This is the floor, roof and sides of the inner box of a cell-culture incubator. With its back it must enclose at least 150 litres. Depths run forward from the back's inner face.

- **Back:** a shallow dish of 1 mm stainless 304, 492 × 667 mm outside with 21 mm outside corners. Its edge is at 19 mm. The joint must be gas-tight.
- **Front:** passes a frame opening of 498 × 673 mm with 24 mm corners, leaving an even 3 mm gap for a gasket. The frame's face is at 523 mm. The rim stands 3 mm proud of it; a glass door closes at 529 mm.
- **Inside:** shelf supports are welded to the sides, and a water pan slides on the floor.
- **Outside:** foil heaters are glued to the floor, roof and sides; the roof's is 400 mm wide and lies across the middle. Four lugs welded to the sides are screwed to the frame.
- **Load:** 500 N in all, resting on two foam ribs, 151 mm to either side of the middle, with 23,600 mm² of contact.
- **Surroundings:** 10 to 50 °C, 95% humidity, up to 15% CO2, wiped with 70% ethanol.
- **Quantity:** 3,000 a year.

A tub drawn in one piece would be over 500 mm deep and need several large draw tools, which is a lot to recover from 3,000 a year. So this part is one sheet of 1 mm stainless 304, laser cut, bent round four corners and closed by a single TIG seam. Electropolishing then leaves a surface that wipes clean.

The frame opening less the gasket's gap gives 492 × 667 mm outside, or 490 × 665 mm inside. The wrap is 507 mm long, from the back's edge to the rim. Chamber and back together are 526 mm deep, which makes 171 litres.

The corners have a 20 mm inside radius. That matches the back for a butt weld and lets a cloth reach into them.

The seam runs along the middle of the roof. The pan then slides on a plain floor, and the sides stay free for the shelf supports. The seam is ground flush outside, so that the roof's heater lies flat over it.

The foam bears 500 / 23,600 = 0.02 MPa; the thin floor's sag is to be tested.

The floor is too weak by itself. The shelves load the sides, which stand 80 mm outside the ribs' edges. With 250 N on each side and only the ribs below, the floor alone is bent to 250 × 80 / (507 × 1² / 6) = 237 MPa, over the sheet's yield of about 210 MPa; how much the back and the lugs relieve it is not known.

So two strips of rigid polyurethane foam, 30 mm wide, 420 mm long and 10 mm high, are glued under the floor, 209 mm to either side of the middle, only after the back, lugs and shelf supports are welded on and all is polished, as welding would scorch them. They bear on the foam slab that carries the ribs, which lies 10 mm below the floor and reaches out past the sides. The strips end at 224 mm, just inside the corners' bends. That cuts the 80 mm to 22 mm, and the stress to about 250 × 22 / (507 × 1² / 6) = 65 MPa. If the strips carry the whole load, they bear 500 / 25,200 = 0.02 MPa on average, and more at their outer edges.

CAD program (build123d, mm):

```python
"""Chamber. The back's inner face lies on y = 37, the front faces +y, and the floor's inside is at z = 165."""

from build123d import *

T = 1
D = 560
CH_W, CH_H, CH_R, CH_Z, CH_Y = 490, 665, 20, 497.5, 37
CH_X, FLOOR_Z, DISH_D, RIM_Y = CH_W / 2, CH_Z - CH_H / 2, 20, D + 3
BEARER_X, BEARER_Y, BEARER_W, BEARER_L, BEARER_H = 209, 283.5, 30, 420, 10  # foam strips under the floor, near the sides


def strip(axis, start, end, t, *points, r=None):
    """A bent strip from start to end along an axis; points follow one face, and the metal lies to their left."""
    plane, way = {"x": (Plane.YZ, 1), "y": (Plane.XZ, -1), "z": (Plane.XY, 1)}[axis]
    near = [Vector(p) for p in points]
    left = [Vector(0, 0, 1).cross(b - a).normalized() for a, b in zip(near, near[1:])]
    mitres = [left[0], *[(a + b) / (1 + a.dot(b)) for a, b in zip(left, left[1:])], left[-1]]
    far = [p + m * t for p, m in zip(near, mitres)]
    with BuildPart() as part:
        with BuildSketch(plane.offset(way * start)) as edge:
            Polygon(*near, *far[::-1], align=None)
            for k in range(1, len(near) - 1):
                outer, inner = (near[k], far[k]) if left[k - 1].cross(left[k]).Z > 0 else (far[k], near[k])
                for corner, radius in ((outer, (r or t) + t), (inner, r or t)):
                    fillet(edge.vertices().sort_by_distance(corner)[0], radius)
        extrude(amount=end - start, dir=plane.z_dir * way)
    return part.part


x, low, top = CH_X + T, FLOOR_Z - T, FLOOR_Z + CH_H + T
with BuildPart() as chamber:
    add(strip("y", CH_Y - T + DISH_D, RIM_Y, T, (-0.05, top), (-x, top), (-x, low), (x, low), (x, top), (0.05, top), r=CH_R))
    with Locations((-BEARER_X, BEARER_Y, low), (BEARER_X, BEARER_Y, low)):
        Box(BEARER_W, BEARER_L, BEARER_H, align=(Align.CENTER, Align.CENTER, Align.MAX))  # foam, glued on; drawn in one with the sheet

result = chamber.part
```
